When power fails, a pin rises beside a wrist motor's axle. Your piece sits on the axle and has to run into that pin within a quarter turn, at speeds up to 3,030 rpm, and then slip so that the gear survives.

From the axle's centre: the axle is 15.01 mm; the pin is 6.94 across at radius 18.6; a 2 mm push rod stands at radius 21 whenever the brake is off, and must never be touched. From the plate below: the piece rests on a 15 × 21 washer whose top is at 4.0. The pin's top is at 3.5 when down and 6.0 when up. A wave spring, 15.4 × 21, presses on it from above with 120 N. The load drives the axle back with about 0.06 N m. Keep the inertia low. Dry, 0 to 50 °C, 12,000 a year.

Catching within a quarter turn means four arms. They end at radius 19.4, 0.6 short of the push rod, and the pin meets them on the flank at about radius 17.5, not on the corner.

The piece is clamped and not keyed: its 15.2 bore turns freely on the axle, and washer and spring give 120 × 2 × 0.0091 × 0.145 = 0.32 N m, five times the load. Above that it slips.

What hurts is its own inertia. At 3,030 rpm it stores about 0.02 J, which the arm must take up by bending. So it is light, 1.5 mm thick, and the arms taper from 5 to 2 mm to spread the strain, with 3 mm fillets at the root. I estimate 1,050 MPa there, still to be tested. That calls for hardened O1, which yields at about 1,900.

At 1.5 mm it lies from 4.0 to 5.5, wholly within the raised pin's height. A flat outline like this is stamped, then hardened.

The model, in build123d:

```python
"""Small brake star. Its underside lies on z = 0, which is 4.0 above the plate; +z points away from the plate."""

import math
from functools import cache
from build123d import *

WRIST_STEP = 94.65  # axis 4 to axis 6
FLANGE_EDGE = 2  # bright rim of an output flange
CLOSE_PLAY = 0.015  # on the diameter, in each fit that centres the wave generator in its gear
AXLE_KEY_DEPTH = 1.2
SLIDE_WALL, SLIDE_LENGTH = 1, 6  # PTFE ring; it slides back into the housing to bare the coupling screws
SLIDE_ROOM = SLIDE_LENGTH + 0.5
HUB_RIB = 1.5  # between lip seal and front bearing
MAGNET_OVER = 2
PLATE = 4
PLATE_PILOT = 1.5
SNAP_LAND = 1.2
STAR_ARMS, STAR_LIFT, STAR_THICK, STAR_TIP, SHIM = 4, 4, 1.5, 2, 1
STAR_TIP_CLEAR = 0.6
PIN_INSET = 2.4  # from the solenoid's axis toward the axle, so that an arm meets the pin squarely with its flank
BOARD_LIFT, BOARD = 15, 1.6
PUSH_ROD = 2
TOP_PLATE_LIFT, TOP_PLATE = 10, 1.5
READER_HEIGHT, READER_GAP = 1, 0.75  # optical reader under the board
RING_LIFT = 1.5
RING_TRACK = 2
RING_HUB = 4


def polar(radius, degrees):
    return radius * math.cos(math.radians(degrees)), radius * math.sin(math.radians(degrees))


def around(circle, angles):
    return [polar(circle / 2, a) for a in angles]


def evenly(count, start=0.0):
    return [start + k * 360 / count for k in range(count)]


def radial(radius, z, angle=0):
    """A frame on a round piece's side; its z axis points outward."""
    return Rot(0, 0, angle) * Pos(radius, 0, z) * Rot(0, 90, 0)


class Joint:
    """A joint module. Origin: where the side port's axis meets the joint's; +x to the port, +z to the lid, the output below."""

    def __init__(self):
        self.radius = self.barrel / 2
        self.flange_face = -self.seam - self.sunk
        self.flange_back = -self.seam + FLANGE_EDGE
        self.mouth = self.flange_back + self.gap
        self.gear_face = self.flange_back
        self.collar_top = self.gear_face + self.end_seal[2]
        self.mesh = self.teeth + 0.4
        self.web_top = self.gear_seat + self.web
        self.seal_top = self.gear_seat + self.seal[2]
        self.hub_floor = self.seal_top + HUB_RIB
        self.front_z = self.hub_floor + self.preload[3]
        self.hub_top = self.front_z + self.front[2]
        self.front_seat = self.front[1] + CLOSE_PLAY  # the outer ring slides, so that the wave washer preloads both bearings
        self.rotor_z = self.hub_top + 2
        self.stator_z = self.rotor_z + MAGNET_OVER
        self.rotor_top = self.stator_z + self.stack + MAGNET_OVER
        self.winding_top = self.stator_z + self.stack + self.winding
        self.plate_seat = self.winding_top + 1.5 + PLATE_PILOT
        self.plate_top = self.plate_seat + PLATE
        self.rear_z = self.plate_top - self.rear[2]
        self.snap_z = self.rear_z - self.snap[1] - 0.1
        self.plate_foot = self.snap_z - SNAP_LAND
        self.star_z = self.plate_top + STAR_LIFT
        self.spring_z = self.star_z + STAR_THICK
        self.clips = (self.star_z - SHIM - self.clip[1], self.spring_z + self.spring[3] + SHIM)
        self.board_z = self.plate_top + BOARD_LIFT
        self.board_top = self.board_z + BOARD
        self.axle_top = self.board_z - READER_HEIGHT - READER_GAP
        self.disc_z = self.clips[1] + self.clip[1] + 1
        self.axle_foot = self.gear_face + 0.8
        self.wave_z = self.collar_top + 0.5
        self.wave_top = self.wave_z + self.wave[1]
        self.key_frame = radial(self.wave[0] / 2 - AXLE_KEY_DEPTH, self.wave_z + self.wave[1] / 2)
        self.tube_top = self.board_top + self.tube_over
        self.tube_seat, self.journal, self.board_hole = self.tube - 1, self.tube - 0.3, self.tube + 1.5
        self.ring_z = self.board_top + RING_LIFT
        self.set_screw_z = self.ring_z + RING_TRACK + RING_HUB / 2
        self.slide_bore = self.gear + 2 * SLIDE_WALL + 0.2
        self.coupling_angles = [a for a in evenly(self.couplings + 2) if a % 180]
        self.coupling_spots = around(self.coupling_circle, self.coupling_angles)
        self.extra_spots = around(self.coupling_circle, self.extra_angles)
        self.gear_spots = around(self.gear_circle, evenly(self.gear_screws, 180 / self.gear_screws))
        self.output_spots = around(self.output_circle, evenly(self.gear_screws, 180 / self.gear_screws))
        self.dowel_spot = polar(self.output_circle / 2, 180)
        self.rib_spots = around(self.rib_circle, self.rib_angles)
        self.post_spots = around(self.post_circle, self.post_angles)
        self.board_dowel_spots = around(self.dowel_circle, self.dowel_angles)
        self.pin_radius = self.solenoid_radius - PIN_INSET
        self.pin_spot, self.solenoid_spot = polar(self.pin_radius, self.pin_angle), polar(self.solenoid_radius, self.pin_angle)
        self.lid_seats = [self.board_top + self.deck + post for post in self.lid_posts]
        self.port_frame = Location(Plane((self.port, 0, 0), x_dir=(0, 0, 1), z_dir=(1, 0, 0)))


class Small(Joint):
    name = "Small"
    barrel, port = 75, 45.5
    seam = WRIST_STEP - port
    blend = (5, 5.5, 9)
    rim, rim_slope = 26.5, 25
    lid_rows = [(37.6, 25, 28), (36.9, 16.5, 38), (35.8, 7.5, 47.2), (34.2, 3, 51.8), (31, 1, 54.4), (25, 0, 55.6), (10, 0, 56.2)]
    post_circle, post_angles, lid_posts, deck = 58, [60, 180, 300], [6, 6, 6], TOP_PLATE_LIFT + TOP_PLATE
    lid_ribs = [(0, 2.8, 49), (19, 16, 33)]  # place, width and top on the tall side: a rib under its screw, and a raised pad beside that
    pilot, sunk, gap = 72, 5, 4
    screw, couplings, coupling_circle, coupling_length, coupling_thread, keyhole, twist = 3, 8, 63, 12, 5.5, 6.8, 14
    extra_angles, slide_room = [], SLIDE_ROOM
    # size 14 gear and all that lies behind it
    gear, gear_seat, gear_ring, gear_circle, gear_screws, gear_screw_length = 70, -27, 13.5, 64, 8, 20
    spline, output_circle, output_screw_length, teeth, race, wave = 50, 44, 8, 35.6, 54, (16, 10)
    web, annulus, sleeve, hub, floor = 5.5, 68.6, 54.6, 31, 3
    rib, rib_circle, rib_angles = 6, 61, [45, 135, 225, 315]
    seal, end_seal, front, rear = (17, 23, 3), (15, 21, 3), (17, 26, 5), (15, 24, 5)
    snap, spacer = (24.8, 1, 1.75), 18
    preload, spring = (21.4, 25.6, 0.3, 1.4, 2.2), (15.4, 21, 0.4, 1.5, 2.2)
    spring_force = 120  # N; the star slips at 0.32 N m, and full load drives the axle back with 0.06
    clip, shim = (14.3, 1, 2.2, 3.6), 21
    stator, air, rotor_bore, stack, winding = 50, 35, 26, 14, 3.5
    axle_bore, tube, tube_bore, tube_over, tube_press = 12, 11, 8, 11.5, 0.03
    edge_bush = (7, 8, 12, 0.5)
    plate, notch_x, dowel_circle, dowel_angles = 68, 18, 60, [112, 283]
    star_root, star_arm, star_fillet, solenoid_radius, pin_angle = 21, 5, 3, 21, 225
    disc, magnet, board, board_notch = 28, 22, 67, 26
    sockets = {"J1": (21.5, -11.5, 22), "J2": (-13.3, 22, 22), "J3": (19, 0, 13), "J4": (-5.5, 19, 16)}
    bundle, head_way, tail_aim = 3, [(-15, -11, 17), (-6, -14, 21), (0, -6, 20)], (-19, 6)
    motor_wire, motor_way = ("AWG24", 1.8), [(28, 6, 15), (25, 10, 21)]
    rated, peak = 11, 28


SMALL = Small()


def star_outline(j):
    """Light, with tapered arms that spring. Caught at full speed, the star sees an estimated 1050 MPa; the steel yields at 1900."""
    root, tip = j.star_root / 2 - 1, j.solenoid_radius - PUSH_ROD / 2 - STAR_TIP_CLEAR
    with BuildSketch() as star:
        Circle(j.star_root / 2)
        with PolarLocations(0, STAR_ARMS, j.pin_angle + 180 / STAR_ARMS):
            Polygon((root, -j.star_arm / 2), (tip, -STAR_TIP / 2), (tip, STAR_TIP / 2), (root, j.star_arm / 2), align=None)
        fillet([v for v in star.vertices() if math.hypot(v.X, v.Y) > tip], 0.5)
        fillet([v for v in star.vertices() if math.hypot(v.X, v.Y) < root + 2], j.star_fillet)
        Circle(j.rear[0] / 2 + 0.1, mode=Mode.SUBTRACT)
    return star.sketch


def flat_piece(outline, thickness):
    with BuildPart() as piece:
        extrude(outline, thickness, dir=(0, 0, 1))
    return piece.part


@cache
def make_small_brake_star():
    return flat_piece(star_outline(SMALL), STAR_THICK)


result = make_small_brake_star()
```
